We need the large gear that turns a robot's base reducer. Take the reducer's input face as z = 0, with z up. The gear sits on that face, which is 182 mm across, and is centred by a 136 mm spigot 8 mm high. The face has six M8 threads on a 158 mm circle. A standing cable tube of 120 mm passes up the middle.

The motor's pinion has 22 teeth of module 2.5, runs at 165 mm centres and covers z −2 to 24. The ratio must be 5:1, with 0.14 mm of backlash in the mesh. The pinion gives 30 N m steadily and 75 N m at peak; the gear turns at up to 650 rpm in grease. There is room for 300 mm across and 40 mm of height, screw heads included. We cannot grind tooth flanks. 2,000 a year.

Five times 22 gives 110 teeth, and 2.5 x (22 + 110) / 2 gives the 165 mm centres. The outside is 280 mm.

At peak the gear carries 5 x 75 = 375 N m, which is 375 / 0.1375 = 2,700 N at the teeth. The 24 mm face lies wholly within the pinion's 26 mm.

The pitch line runs at about 9 m/s, so the teeth must be true, yet they cannot be ground after hardening. I take 42CrMo4 already tempered to 320 HB. The forged blank is turned, its seat is ground, and the teeth are hobbed last from that seat. No heat follows that could warp them. Half the backlash comes off this gear.

The body is a plain ring with a 136 mm bore, which centres it and clears the tube. Six 9 mm holes take M8 screws. At 25 kN each they hold 6 x 25,000 x 0.15 x 0.079 = 1,780 N m by friction, so no key is needed.

CAD program (build123d, mm):

```python
"""J1 centre gear."""

import math
from collections import namedtuple
from functools import cache
from build123d import *

def polar(r, angle):
    return r * math.cos(math.radians(angle)), r * math.sin(math.radians(angle))


def ring(d, count, start=0):
    return [polar(d / 2, start + 360 * k / count) for k in range(count)]


def up(z):
    return Pos(0, 0, z)


FLIP = Rot(180, 0, 0)
Seat = namedtuple("Seat", "at d height cored fit", defaults=(0, False))  # a round floor at "at", cleared to "height" above it
Bore = namedtuple("Bore", "at d depth cored")  # an H7 bore below "at", opened from a cored or drilled hole
Flat = namedtuple("Flat", "at length width height cored", defaults=(False,))  # a faced pad, or a frame round a cored hole
Gland = namedtuple("Gland", "at d")  # an O-ring's groove in a face
Groove = namedtuple("Groove", "at d width bore")  # a circlip groove whose lower flank lies at "at"
Holes = namedtuple("Holes", "at points d depth tapped reamed flat fine", defaults=(0, False, False, 0))  # tapped: length of thread; fine: another pitch
Spigot = namedtuple("Spigot", "at d height outside")  # a register that stands on "at"
Ramp = namedtuple("Ramp", "at d rise")  # a 30 degree lead-in for a seal, in a bore's mouth or, with a negative rise, on a spigot's end
Undercut = namedtuple("Undercut", "at d width outside")  # the back of a flange, faced with a disc cutter
BackSeat = namedtuple("BackSeat", "at d depth bore")  # a seal's seat with its lead-in, which opens away from the tool below a narrower bore
Rim = namedtuple("Rim", "at back circles", defaults=(False, False))  # the faces on "at" have their outer edges broken; back: those that look away from the tool; circles: only free round bosses
PITCH = {4: 0.7, 5: 0.8, 6: 1, 8: 1.25, 10: 1.5, 12: 1.75, 14: 1.5, 16: 2, 20: 2.5, 24: 2, 40: 1.5}
CLEARANCE = {4: 4.5, 5: 5.5, 6: 6.6, 8: 9, 10: 11, 12: 13.5, 16: 17.5, 20: 24}
LEAD_IN = 0.5
SEAL_LEAD = 1.5
RAMP_SLOPE = math.tan(math.radians(30))


def through(at, points, size, depth):
    return Holes(at, points, CLEARANCE[size], depth)


J1_MODULE = 2.5
J1_PINION = 22
J1_WHEEL = 110
Teeth = namedtuple("Teeth", "module count backlash")  # half the backlash of a mesh comes off each of its two pieces
BACKLASH = 0.14
J1_DRIVER, J1_DRIVEN = (Teeth(J1_MODULE, count, BACKLASH) for count in (J1_PINION, J1_WHEEL))
MITRE_FACE, MITRE_ROOT, MITRE_CROWN = 9, 1.2, 0.75  # for mitre gears: the crown is turned so far over the pitch circle


def tip(teeth):
    return teeth.module * (teeth.count + 2)


Turned = namedtuple("Turned", "outside inside start land", defaults=((), 0, 0))  # land: the diameter on to which a lip seal is led by a ramp
CENTRE_GEAR = Turned([(tip(J1_DRIVEN), 24)], [(136, 24)])
CENTRE_GEAR_SCREWS = ring(158, 6)


def spun(at, points):
    """A solid of revolution about the place's z, from corners (r, z) or (r, z, radius)."""
    with BuildPart() as body:
        with BuildSketch(Plane.XZ) as section:
            add(Face(Wire.make_polygon([p[:2] for p in points])))
            for r, z, radius in (p for p in points if len(p) == 3):
                fillet(section.vertices().sort_by_distance((r, z, 0))[0], radius)
        revolve(axis=Axis.Z)
    return body.part.solid().moved(at)


def rod(d, z0, z1, at=Location()):
    return Solid.make_cylinder(d / 2, abs(z1 - z0)).moved(at * up(min(z0, z1)))


def block(length, width, z0, z1, at=Location()):
    return Solid.make_box(length, width, abs(z1 - z0)).moved(at * Pos(-length / 2, -width / 2, min(z0, z1)))


def cut(*solids):
    add(list(solids), mode=Mode.SUBTRACT)


def chips(feature):
    """What one machined feature takes away."""
    f, c = feature, LEAD_IN
    if isinstance(f, Flat):
        return [block(f.length, f.width, 0, f.height, f.at)]
    r = f.d / 2
    if isinstance(f, Gland):
        return [face_groove(f.d).moved(f.at * FLIP)]
    if isinstance(f, Groove):
        return [rod(f.d, 0, f.width, f.at)]
    if isinstance(f, Ramp):
        return [spun(f.at, [(r + f.rise, 0), (r - f.rise / 2, -1.5 * abs(f.rise) / RAMP_SLOPE), (r - f.rise / 2, 0)])]
    if isinstance(f, Undercut):
        return [rod(f.outside, 0, f.width, f.at) - rod(f.d, 0, f.width, f.at)]
    if isinstance(f, BackSeat):
        return [spun(f.at, [(0, 0), (r, 0), (r, SEAL_LEAD / RAMP_SLOPE - f.depth), (r + SEAL_LEAD + RAMP_SLOPE, -f.depth - 1), (0, -f.depth - 1)])]
    if isinstance(f, Spigot):
        return [spun(f.at, [(r, 0), (f.outside / 2, 0), (f.outside / 2, f.height), (r - c, f.height), (r, f.height - c)])]
    if isinstance(f, Seat):
        return [spun(f.at, [(0, 0), (r, 0), (r, f.height - c), (r + c, f.height), (0, f.height)]) if f.fit else rod(f.d, 0, f.height, f.at)]
    if isinstance(f, Bore):
        return [spun(f.at, [(0, -f.depth), (r, -f.depth), (r, -c), (r + c, 0), (0, 0)])]
    core = r - (f.fine or PITCH[f.d]) / 2 if f.tapped else r
    wall = [(r, 0), (r, -f.tapped), (core, -f.tapped)] if f.tapped else [(r, 0)]
    hole = spun(Location(), [(0, 0), *wall, (core, -f.depth), (0, -f.depth - (0 if f.flat else core * math.tan(math.radians(20))))])
    return [hole.moved(f.at * Pos(x, y)) for x, y in f.points]


def machine(features):
    for feature in features:
        if not isinstance(feature, Rim):
            cut(*chips(feature))


def contour(steps, start, inside=False, land=0):
    """Corners (r, z) of a stepped surface, with a lead-in or the step's own radius on each edge that stands out."""
    way, points = (1 if inside else -1), []
    for k, (d, end, *radius) in enumerate(steps):
        r, z = d / 2, (steps[k - 1][1] if k else start)
        rise, run = (SEAL_LEAD, round(SEAL_LEAD / RAMP_SLOPE, 1)) if d == land else (LEAD_IN, LEAD_IN)
        beside = (steps[:k], steps[k + 1:]) if inside else (steps[:k][-1:], steps[k + 1:k + 2])
        proud = [d >= 14 and all(way * (other[0] - d) > 3 for other in side) for side in beside]
        points += [(r + way * rise, z), (r, z + run)] if proud[0] else [(r, z)]
        points += [(r, end, *radius)] if radius or not proud[1] else [(r, end - run), (r + way * rise, end)]
    return points


def mitre_head(teeth, back):
    """Corners (r, z) of a mitre gear's blank: toe, face cone, crown, back cone and rim."""
    m, pitch_r = teeth.module, teeth.module * teeth.count / 2
    toe, slant, crown = 1 - MITRE_FACE / (pitch_r * math.sqrt(2)), m / math.sqrt(2), pitch_r + MITRE_CROWN
    crest, root = (pitch_r + slant, pitch_r - slant), (pitch_r - 1.3 * slant, pitch_r + 1.3 * slant)
    return [(root[0] * toe, root[1] * toe), (crest[0] * toe, crest[1] * toe), (crown, crown * crest[1] / crest[0]), (crown, pitch_r - MITRE_CROWN), root, (root[0], back)]


def blank(shape, mitre=None):
    outside, start = contour(shape.outside, shape.start, land=shape.land), shape.start
    if mitre:
        outside = [*mitre_head(mitre, start), (shape.outside[0][0] / 2, start), *outside[2:]]
        start = outside[0][1]
    return spun(Location(), outside + contour(shape.inside or [(0, shape.outside[-1][1])], start, True)[::-1])


def half_tooth(module, count, r, thinning):
    """Half the angle of a 20 degree involute tooth at radius r."""
    pressure = math.radians(20)
    roll = math.acos(min(1, module * count / 2 * math.cos(pressure) / r))
    return math.degrees((math.pi / 2 - thinning / module) / count + math.tan(pressure) - pressure - math.tan(roll) + roll)


@cache
def gear_face(teeth, hole=False):
    m, n, backlash = teeth
    addendum, thinning = (1.2, -backlash / 2) if hole else (1.1, backlash / 2)
    root, crest = m * (n / 2 - 1.25), m * (n / 2 + addendum)
    base = max(root, m * n / 2 * math.cos(math.radians(20)))
    flank = [(r, half_tooth(m, n, r, thinning)) for r in (base, m * n / 2, crest)]
    foot, edges = flank[0][1], []
    for a in (360 * k / n for k in range(n)):
        for side in (-1, 1):
            edges.append(Edge.make_three_point_arc(*[polar(r, a + side * half) for r, half in flank]))
            if base > root:
                edges.append(Edge.make_line(polar(root, a + side * foot), polar(base, a + side * foot)))
        edges.append(Edge.make_line(polar(crest, a - flank[2][1]), polar(crest, a + flank[2][1])))
        edges.append(Edge.make_line(polar(root, a + foot), polar(root, a + 360 / n - foot)))
    return Face(Wire(edges))


def tooth_gaps(teeth, z0, z1):
    return Solid.extrude(Face(Wire.make_circle(tip(teeth) / 2 + 2), [gear_face(teeth).outer_wire()]), (0, 0, z1 - z0)).moved(up(z0))


def mitre_flank(teeth):
    """Points (across, height) from root to crest on one flank of a tooth gap, at the heel."""
    m, n = teeth.module, teeth.count * math.sqrt(2)
    points = [polar(r, 180 / n - half_tooth(m, n, r, teeth.backlash / 2)) for r in (m * (n / 2 - 1.1 + 0.26 * k) for k in range(10))]
    return [(across, r - m * n / 2) for r, across in points]


def on_cone(teeth, across, height, scale=1):
    """A point of the heel's section, scaled toward the apex."""
    pitch_r = teeth.module * teeth.count / 2
    return Vector(pitch_r + height / math.sqrt(2), across, pitch_r - height / math.sqrt(2)) * scale


def mitre_gaps(teeth):
    sections = []
    for scale in (0.65, 1.04):
        left, right = ([on_cone(teeth, side * u, h, scale) for u, h in mitre_flank(teeth)] for side in (1, -1))
        sections.append(Wire([Edge.make_spline(left), Edge.make_line(left[-1], right[-1]), Edge.make_spline(right[::-1]),
                              Edge.make_three_point_arc(right[0], on_cone(teeth, 0, -MITRE_ROOT * teeth.module, scale), left[0])]))
    gap = Solid.make_loft(sections, ruled=True)
    return [gap.rotate(Axis.Z, 360 * k / teeth.count) for k in range(teeth.count)]


def turned(shape, *removed, holes=(), mitre=None):
    with BuildPart() as piece:
        add(blank(shape, mitre))
        if mitre:
            cut(*mitre_gaps(mitre))
        for solid in removed:
            cut(solid)
        machine(holes)
    return piece.part


CENTRE_GEAR_CUTS = [through(up(24), CENTRE_GEAR_SCREWS, 8, 25)]


def bush(bore, outside, length):
    with BuildPart() as piece:
        with BuildSketch():
            Circle(outside / 2)
            Circle(bore / 2, mode=Mode.SUBTRACT)
        extrude(amount=length)
    return piece.part


CORD_GROOVE = (3.5, 2.5)


def face_groove(d, z=0):
    return bush(d - CORD_GROOVE[0], d + CORD_GROOVE[0], CORD_GROOVE[1]).moved(up(z))


result = turned(CENTRE_GEAR, tooth_gaps(J1_DRIVEN, 0, 24), holes=CENTRE_GEAR_CUTS)
```
